In a gripper finger, this piece runs from a knee joint to the finger tip. The knee pin is the datum. It sits in a fork with a slot 6.2 mm wide, whose flat floor is 4.8 mm from the pin's centre, at x = −4.8.

At rest the tip's pin is 33 mm away, at x = 8.3, y = −32. When the finger meets an object, the piece may turn 38° anticlockwise and no further. The fork's floor has to stop it at both ends of that swing. A 3 mm spring comes out of the floor at about y = 6.3, leaning 19° clockwise from x, and pushes the piece back to rest with a lever of 4.4 mm.

Both pins are 4 mm and run in bought bushes, 5.5 mm outside and 6 mm long. A hard grip puts 5 N m on it at the knee. Four a hand pair, 400 a year, used dry.

The heel does the stopping, so no extra pins are needed. It has two flats, each 4.8 mm from the knee's centre and 38° apart. One lies on the fork's floor at rest, the other at full swing. Between them a 6 mm radius rolls past the floor with about 0.07 mm to spare. The second flat runs out to a toe, which gives the spring's 3 mm end a full seat at half swing, where the two are square. At full swing the toe ends 0.5 mm short of the spring's outer edge, but still bears on the middle of its end.

The piece is 6 mm thick, as long as the bushes, and leaves 0.2 mm in the slot. Both eyes are bored to 5.5 H7. These bushes are made oversize, to be pressed into that size; in an eye only 0.02 tighter their bore can close to 3.98 and grip the 4 mm pin. In 5.5 H7 it stays at 4.00 or more, so I ask the designers of the fork and the tip for pins to h8, which are 4.00 at most; m6 pins can reach 4.012. The tip's eye has a radius of 4.4 mm, a wall of 1.65.

Taking the whole 5 N m on a section only 8.8 mm deep gives 65 MPa. I choose 7075, mainly for the small heel, which takes the stop's blows. It is milled from a block, since the outline is all in one plane.

CAD program (CadQuery, mm):

```python
"""Outer link."""

import math
import cadquery as cq


def polar(r, angle, centre=(0, 0)):
    return centre[0] + r * math.cos(math.radians(angle)), centre[1] + r * math.sin(math.radians(angle))


def belted(plane, *circles):
    """The outline of a band laid anticlockwise round circles (u, v, radius)."""
    normals = []
    for (u0, v0, r0), (u1, v1, r1) in zip(circles, circles[1:] + circles[:1]):
        normals.append(math.degrees(math.atan2(v1 - v0, u1 - u0) - math.acos((r0 - r1) / math.hypot(u1 - u0, v1 - v0))))
    u, v, r = circles[-1]
    band = plane.moveTo(*polar(r, normals[-1], (u, v)))
    for (u, v, r), a, b in zip(circles, normals[-1:] + normals[:-1], normals):
        start, middle, end = (polar(r, a + (b - a) % 360 * t, (u, v)) for t in (0, 0.5, 1))
        band = band.lineTo(*start).threePointArc(middle, end)
    return band.close()


LINK = 57
CRANK = 30
OUTER_LINK = 33
CURL = 38
CRANK_ANGLE, OUTER_ANGLE = (math.degrees(math.acos((LINK ** 2 + a ** 2 - b ** 2) / (2 * LINK * a))) for a, b in ((CRANK, OUTER_LINK), (OUTER_LINK, CRANK)))
KNEE_TILT, KNEE_FLOOR, OUTER_HALF = 25, 4.8, 3  # the fork's floor is the knee's stop both ways
OUTER_END = polar(OUTER_LINK, -KNEE_TILT - CRANK_ANGLE - OUTER_ANGLE)
PIN_BUSH = (4, 5.5, 6)


def seat_for(bush):
    """Bored to H7; the bush is made oversize for it."""
    return bush[1]


def make_outer_link():
    crown = polar((6 - KNEE_FLOOR) / math.cos(math.radians(CURL / 2)), -CURL / 2)
    toe = polar(6, 90 - CURL, polar(KNEE_FLOOR - 1, 180 - CURL))
    # from the knee pin's centre, as it lies at rest; its heel has two flats, CURL apart, that rock onto the fork's floor
    plane = cq.Workplane("XY").workplane(offset=-OUTER_HALF)
    return (
        belted(plane, (*crown, 6), (1 - KNEE_FLOOR, -5, 1), (*OUTER_END, 4.4), (0, 0, 5), (*toe, 1))
        .pushPoints([(0, 0), OUTER_END])
        .circle(seat_for(PIN_BUSH) / 2)
        .extrude(2 * OUTER_HALF)
    )


result = make_outer_link()
```
